- Keeps dust and splashes out of a robot joint, between its housing and a cap that comes off for service.
- The cap has a flat groove for it: 132.8 mm inside, 146 mm outside, 0.8 mm deep. A land outside the groove stops the cap on the housing.
- The housing's wall under the groove starts at 138 mm diameter; at four lugs it reaches in to 133 mm.
- Four M3 screws pass through the groove on a 139.8 mm circle at 45°.
- IP54, up to 40 °C outside and warmer within. It should survive several openings.
- Needed: 800 a year.

The groove fixes the closed height at 0.8 mm, so the sheet's thickness sets the squeeze. A 1 mm sheet is pressed by 20 %, enough to take up small marks in a machined face without much force from four M3 screws, provided that it is closed-cell silicone sponge. Solid silicone keeps its volume: the ring's section is 6.4 x 1 = 6.4 mm², and the closed groove over the lugs has only 6.6 x 0.8 = 5.3 mm². It would hold the cap off its land there, or creep under the land. Sponge varies in thickness, so only sheet that measures 1 to 1.2 mm is cut; it is pressed by 20 to 33 %. Silicone stands the warmth and springs back after the cap has been off.

I cut it flat from sheet, which needs no mould. The bore is 133 mm and the outside 145.8 mm, so there is 0.1 mm of room at each side of the groove and the ring isn't pinched under the land.

Between the lugs it still bears on 3.9 mm of wall. The 3.4 mm screw holes leave 1.3 mm of rubber outside them, which is the narrowest place of the seal.

The part in build123d (millimetres):

```python
"""Shoulder cap gasket."""

import math
from dataclasses import dataclass
from build123d import *

FLAT_PLAY = 0.15  # off the motor shaft's driving flats; retaining compound fills it under the wave generator, and the brake's disc slides on it
CLEAR = {2: 2.4, 2.5: 2.9, 3: 3.4, 4: 4.5, 5: 5.5, 6: 6.6, 8: 9}
HEAD = {2: 3.8, 2.5: 4.5, 3: 5.5, 4: 7, 5: 8.5, 6: 10, 8: 13}  # ISO 4762
SHEET = 1  # the cap's gasket before it is squeezed
CAP_GAP, CAP_LAND = 0.8, 1  # the gasket's groove, and the rim outside it on which the cap stops
PILOT = 1.5
SEAL_WIDTH = 4
NOSE = 4  # of the motor shaft, in front of the wave generator
ENCODER_STEP = 2
READ_GAP = 0.5
RING_HUB = 3
READ_HEAD = 2.5
BRACKET = 1.5
CORNERS = (45, 135, 225, 315)  # cap screws, the bracket's legs and the screws that close a drive


@dataclass(frozen=True)
class Plug:
    """A keyed plug for a side-entry socket."""

    wires: int
    pitch: float
    reach: float  # how far it stands out of its socket
    depth: float  # how far its contacts go into the socket
    height: float  # of its middle over the board
    plus_last: bool = False  # its plus pole lies on the other hand

    offsets = property(lambda p: [(k - (p.wires - 1) / 2) * p.pitch for k in range(p.wires)])
    poles = property(lambda p: p.offsets[::-1] if p.plus_last else p.offsets)  # plus, then return


XT60, MR60 = Plug(2, 7.2, 13, 12, 4.2, plus_last=True), Plug(3, 6.5, 13, 12, 4.2)  # 30 A steady and 60 A peak


@dataclass(frozen=True)
class Size:
    """One size of joint. Its z runs from the driven face to the cap, its x toward the branch."""

    name: str
    d: float  # barrel
    front: float  # from the driven face to the branch's axis
    rear: float  # from the branch's axis to the top of the cap
    branch: float  # from the barrel's axis to the branch's face
    branch_d: float
    blend: float
    cap: float
    cap_rim: float
    screw: float  # joint faces and circular spline
    small: float  # cap, encoder bracket and brake
    wall: float
    bore: float
    land: float
    bulkhead: float
    opening: float
    face: tuple  # register, its depth, screw circle, screws, screw length
    rim: float
    head_room: float  # over the flange's screws
    roller_type: str
    cross_roller: tuple  # bore, outside, width
    nip: float  # off the length of its seat, so that the clamp disc bears on the narrowest inner ring; at the wrist the thread runs out in it
    lip_seal: tuple  # shaft, outside
    ring: float
    stub: float  # of the output flange, from the bearing to the flexspline
    disc: float
    disc_screws: tuple  # thread, length, circle
    tie_circle: float
    tie_lengths: tuple  # through the housing, through the drive alone
    sleeve_dowel: float  # length
    gear: int
    ratio: int
    cup: tuple  # outside, length to the teeth
    boss: tuple  # outside, height, bore
    boss_screws: tuple  # thread, length, circle
    spline: tuple  # outside, width, screw circle, screws, screw length
    sleeve_d: float
    sleeve_wall: float
    stator: tuple  # outside, bore, stack
    bearing: tuple  # name, bore, outside, width
    shaft_seal: float
    circlip: tuple  # groove, thickness
    tube: tuple  # outside, bore
    tube_bearing: tuple  # name, bore, outside, width
    tube_seal: float
    plate: float
    rear_screws: tuple  # lengths: rear plate, encoder bracket
    bracket_dowel: tuple  # diameter, length
    brake: tuple  # outside, length, screw length
    rings: tuple  # output encoder, motor encoder
    board: tuple  # outside, centre hole
    way: float  # radius at which the leads rise beside the motor
    lead_way: float  # width of the motor lead's notches in sleeve and bulkhead
    leads: tuple  # a power wire, the data lead, a motor wire
    plugs: tuple  # power from the branch, power in the cable tube, motor
    feed: tuple  # where the branch's power lead comes up beside the board, its heading from there, and its straight run
    motor_run: float  # the same run for the motor's lead
    data_heading: float  # of the data lead from the cable tube
    gap_pads: tuple  # place and turn of each
    ratings: tuple  # motor N m, watts, brake N m, joint rated, joint peak, degrees a second
    grams: tuple  # gear set, stator, rotor, brake, crossed roller bearing

    length = property(lambda s: s.front + s.rear)
    inside = property(lambda s: s.d - 2 * s.wall)
    sink = property(lambda s: s.face[1])
    z_end = property(lambda s: s.length - s.cap - CAP_GAP)
    lug = property(lambda s: s.small + 0.9)
    cap_circle = property(lambda s: s.d - 2 * s.lug - 0.4)
    lug_bore = property(lambda s: s.cap_circle - 2 * s.lug + 1)
    post_circle = property(lambda s: (s.sleeve_d + s.stator[0]) / 2)
    brake_circle = property(lambda s: s.brake[0] - HEAD[s.small] - 2)
    shaft_d = property(lambda s: s.bearing[1])
    hub_flats = property(lambda s: s.shaft_d - 2.4)
    flats = property(lambda s: s.hub_flats - FLAT_PLAY)
    turns = property(lambda s: s.bearing[3] + 0.5)
    tail = property(lambda s: s.shaft_d - 3)
    tip = property(lambda s: s.tube[0] - 1)
    pad = property(lambda s: s.small + 0.5)
    z_rim = property(lambda s: s.rim - s.sink)
    z_ring = property(lambda s: s.z_rim + s.screw + s.head_room)
    z_roller = property(lambda s: s.z_ring + s.ring)
    z_disc = property(lambda s: s.z_roller + s.cross_roller[2])
    z_boss = property(lambda s: s.z_disc + s.stub)
    z_teeth = property(lambda s: s.z_boss + s.cup[1])
    z_nose = property(lambda s: s.z_teeth - NOSE)
    z_gear = property(lambda s: s.z_teeth + s.spline[1])
    z_case = property(lambda s: s.z_gear - PILOT)
    z_wall = property(lambda s: s.z_gear + s.screw + 0.5)
    z_seat = property(lambda s: s.z_wall + s.sleeve_wall)
    z_tie = property(lambda s: s.z_seat + s.bulkhead)
    z_closing = property(lambda s: s.z_seat - s.screw - 0.8)
    z_bearing = property(lambda s: s.z_wall + SEAL_WIDTH + 1)
    z_collar = property(lambda s: s.z_bearing + s.bearing[3])
    z_stack = property(lambda s: s.z_collar + 1.5)
    z_stack_end = property(lambda s: s.z_stack + s.stator[2])
    z_rear_bearing = property(lambda s: s.z_stack_end + 1)
    z_plate = property(lambda s: s.z_rear_bearing + s.bearing[3])
    z_brake = property(lambda s: s.z_plate + s.plate)
    z_encoder = property(lambda s: s.z_brake + s.brake[1] + 0.8)
    z_shaft_end = property(lambda s: s.z_encoder + RING_HUB)
    z_tip = property(lambda s: s.z_shaft_end + READ_GAP)
    z_track = property(lambda s: s.z_tip + ENCODER_STEP)
    z_bracket = property(lambda s: s.z_track + READ_GAP + READ_HEAD)
    z_table = property(lambda s: s.z_bracket + BRACKET)
    z_board = property(lambda s: s.z_table + s.pad)


SHOULDER = Size(
    "Shoulder", d=148, front=97, rear=86, branch=87, branch_d=147, blend=12, cap=4.2, cap_rim=9, screw=5, small=3,
    wall=5, bore=135, land=26, bulkhead=6, opening=60, face=(140, 6, 131, 14, 16), rim=7, head_room=1,
    roller_type="SX011818", cross_roller=(90, 115, 13), nip=0.15, lip_seal=(95, 105), ring=9, stub=5, disc=9, disc_screws=(4, 12, 82),
    tie_circle=125, tie_lengths=(80, 70), sleeve_dowel=20,
    gear=32, ratio=120, cup=(82, 27), boss=(61, 7, 30), boss_screws=(8, 20, 46), spline=(110, 14, 100, 12, 25),
    sleeve_d=114, sleeve_wall=4.5, stator=(100, 62, 25), bearing=("6808", 40, 52, 7), shaft_seal=47, circlip=(37, 1.75),
    tube=(25, 22), tube_bearing=("6705", 25, 32, 4), tube_seal=32, plate=7, rear_screws=(12, 40), bracket_dowel=(3, 12), brake=(94, 16, 18), rings=(44, 60),
    board=(118, 26), way=63.5, lead_way=20, leads=(3.8, 4.5, 2.9), plugs=(XT60, XT60, MR60), feed=(62, -10, 190, 5), motor_run=5, data_heading=270,
    gap_pads=((-15, 27, 0), (-15, -27, 0), (-35, -16.5, 90)),
    ratings=(3.6, 900, 4, 280, 459, 120), grams=(890, 1230, 295, 650, 400),
)


def around(d, angles):
    return [(d / 2 * math.cos(math.radians(a)), d / 2 * math.sin(math.radians(a))) for a in angles]


def gasket_groove(s):
    return s.lug_bore - 0.2, s.d - 2 * CAP_LAND


s = SHOULDER

with BuildPart() as gasket:
    with BuildSketch():
        Circle(gasket_groove(s)[1] / 2 - 0.1)
        Circle(s.lug_bore / 2, mode=Mode.SUBTRACT)
        with Locations(*around(s.cap_circle, CORNERS)):
            Circle(CLEAR[s.small] / 2, mode=Mode.SUBTRACT)
    extrude(amount=SHEET)

result = gasket.part
```
